The outer ring of a crossed-roller output bearing is split in two, and this is the rear half. With its seat on an aluminium housing as datum, the housing offers a 38 mm bore 4.7 deep behind it, chamfered 0.5 at its mouth; ahead, 3 mm rollers run on a 35 mm circle centred at 3.8, where the front half begins with a 47.2 mm step, a hub 34.6 mm across turns inside them from 1.3 onward, and customers' brackets locate on a 49 h7 diameter. A gear's fixed ring, 33 mm across with a 0.5 chamfer on its flange's front edge and a 24 mm nose 1.5 long ahead of the flange, must run true to the rollers with its flange's front face 2.0 behind the datum, held by eight M2 screws on a 28.5 mm circle that reach 2.5 past that face; twelve M2 screws on a 44 mm circle, at each quarter and 15° to either side of it, pass through to the front half. Tilt of 93 N·m at rest pushes the halves sideways with 2.7 kN; the rollers run in grease, and 800 are needed yearly.

Rollers on a bare ring need a hard surface, so the ring is turned from 16MnCr5, its race case-hardened, then race, seam and pilots are ground to one axis. That common axis is what keeps the gear true to the bearing.

The seam lies in the rollers' centre plane, so this half carries one flank of the vee and the rollers can be put in from the open side. The twelve screw holes are 2.2 mm clearance holes and cannot locate anything. A lip 1 mm long, bored to 47.2, therefore takes the 2.7 kN.

A spigot of 37.99 x 4.5 mm centres the ring in the housing with 0.01 of play. An inner ledge, 2.9 thick, gives the gear's M2 screws full thread over their 2.5 mm reach. Four inside corners are rounded to R0.5 against quench cracks. The other two, the grease groove's corner and the root of the lip, which bears the 2.7 kN, would invite the same cracks if left sharp, but have no room for R0.5: the groove's sides are 0.25 long, and the front half's edge is broken by only 0.2. Both are rounded to R0.2, which that edge clears.

The part in build123d (millimetres):

```python
"""Pilot ring."""

from math import cos, radians, sin, sqrt
from build123d import *

BREAK = 0.3
FINE_BREAK = 0.2
CLOSE = 0.01
CLEAR = {2: 2.2, 2.5: 2.7, 3: 3.2}
PILOT_D, PILOT_L = 49, 4.8  # h7
UNDERCUT_L, UNDERCUT_DEPTH = 1.5, 0.3
LIP_BORE, LIP_L = 47.2, 1
RACE_Z = PILOT_L - LIP_L
RACE_PCD = 35
ROLLER_D = 3
VEE = ROLLER_D / sqrt(2)  # from a roller's centre to the tip of a race
VEE_RELIEF = 0.25  # half the width of the grease groove at each tip
RING_BORE = 35.4
SPIGOT_D = 38
SPIGOT_L = 4.5
LEDGE_BORE, LEDGE_T = 24.5, 2.9  # in the pilot ring, for the rigid spline
RING_PCD = 44
RING_ANGLES = [quarter + side for quarter in range(0, 360, 90) for side in (-15, 15)]  # screws from the housing
TIE_ANGLES = range(0, 360, 90)  # screws that keep the bearing whole off the housing
QUENCH_R = 0.5  # inside corners of the hardened ring
FINE_QUENCH_R = 0.2  # the lip's root and the grease groove's corner, which have no room for more
SPLINE_D = 33
SPLINE_PCD = 28.5
SPLINE_SCREWS = 8
SPLINE_FLANGE_T = 2.5


def polar(diameter, angles):
    return [(diameter / 2 * cos(radians(a)), diameter / 2 * sin(radians(a))) for a in angles]


def evenly(count, start=0):
    return [start + 360 * k / count for k in range(count)]


def at(points, z):
    return [(x, y, z) for x, y in points]


RING_HOLES = polar(RING_PCD, RING_ANGLES)
TIE_HOLES = polar(RING_PCD, TIE_ANGLES)
SPLINE_HOLES = polar(SPLINE_PCD, evenly(SPLINE_SCREWS, 180 / SPLINE_SCREWS))


def half_section(points, rounded=(), finely_rounded=()):
    """A turned piece's half section through (radius, z) points, some of which may be rounded for the quench."""
    with BuildSketch(Plane.XZ) as section:
        Polygon(*points, align=None)
        for corners, radius in ((rounded, QUENCH_R), (finely_rounded, FINE_QUENCH_R)):
            for corner in corners:
                fillet(section.vertices().sort_by_distance(corner)[0], radius)
    return section.sketch


RACE_R = RACE_PCD / 2
RACE_TIP_R = RACE_R + VEE - VEE_RELIEF  # where an outer race ends at the grease groove
RACE_DEPTH = RACE_R + VEE - RING_BORE / 2
OUTER_RACE = [(RACE_R + VEE, 0), (RACE_R + VEE, VEE_RELIEF), (RACE_TIP_R, VEE_RELIEF), (RING_BORE / 2, RACE_DEPTH)]  # from the seam
SPIGOT_R = (SPIGOT_D - CLOSE) / 2
LEDGE_Z = SPLINE_FLANGE_T - SPIGOT_L
PILOT_SPIGOT = [(SPIGOT_R - BREAK, -SPIGOT_L), (SPIGOT_R, BREAK - SPIGOT_L), (SPIGOT_R, 0)]
PILOT_OUTSIDE = [
    (PILOT_D / 2 - UNDERCUT_DEPTH, 0), (PILOT_D / 2 - UNDERCUT_DEPTH, UNDERCUT_L - 0.6), (PILOT_D / 2, UNDERCUT_L), (PILOT_D / 2, PILOT_L - FINE_BREAK), (PILOT_D / 2 - FINE_BREAK, PILOT_L)]
PILOT_LIP = [(LIP_BORE / 2 + FINE_BREAK, PILOT_L), (LIP_BORE / 2, PILOT_L - FINE_BREAK), (LIP_BORE / 2, RACE_Z)]
PILOT_RACE = [(r, RACE_Z - z) for r, z in OUTER_RACE]
PILOT_LEDGE = [(RING_BORE / 2, LEDGE_Z + LEDGE_T), (LEDGE_BORE / 2, LEDGE_Z + LEDGE_T)]
SPLINE_SEAT = [(SPLINE_D / 2 + BREAK, -SPIGOT_L), (SPLINE_D / 2, BREAK - SPIGOT_L), (SPLINE_D / 2, LEDGE_Z), (LEDGE_BORE / 2, LEDGE_Z)]

with BuildPart() as ring:
    revolve(half_section([*PILOT_SPIGOT, *PILOT_OUTSIDE, *PILOT_LIP, *PILOT_RACE, *PILOT_LEDGE, *SPLINE_SEAT[::-1]],
                         [PILOT_SPIGOT[2], PILOT_OUTSIDE[1], PILOT_LEDGE[0], SPLINE_SEAT[2]], [PILOT_LIP[2], PILOT_RACE[1]]), Axis.Z)
    with Locations(*at(RING_HOLES + TIE_HOLES, RACE_Z)):
        Hole(CLEAR[2] / 2)
    with Locations(*at(SPLINE_HOLES, LEDGE_Z + LEDGE_T)):  # M2
        Hole(1, LEDGE_T)

result = ring.part
```
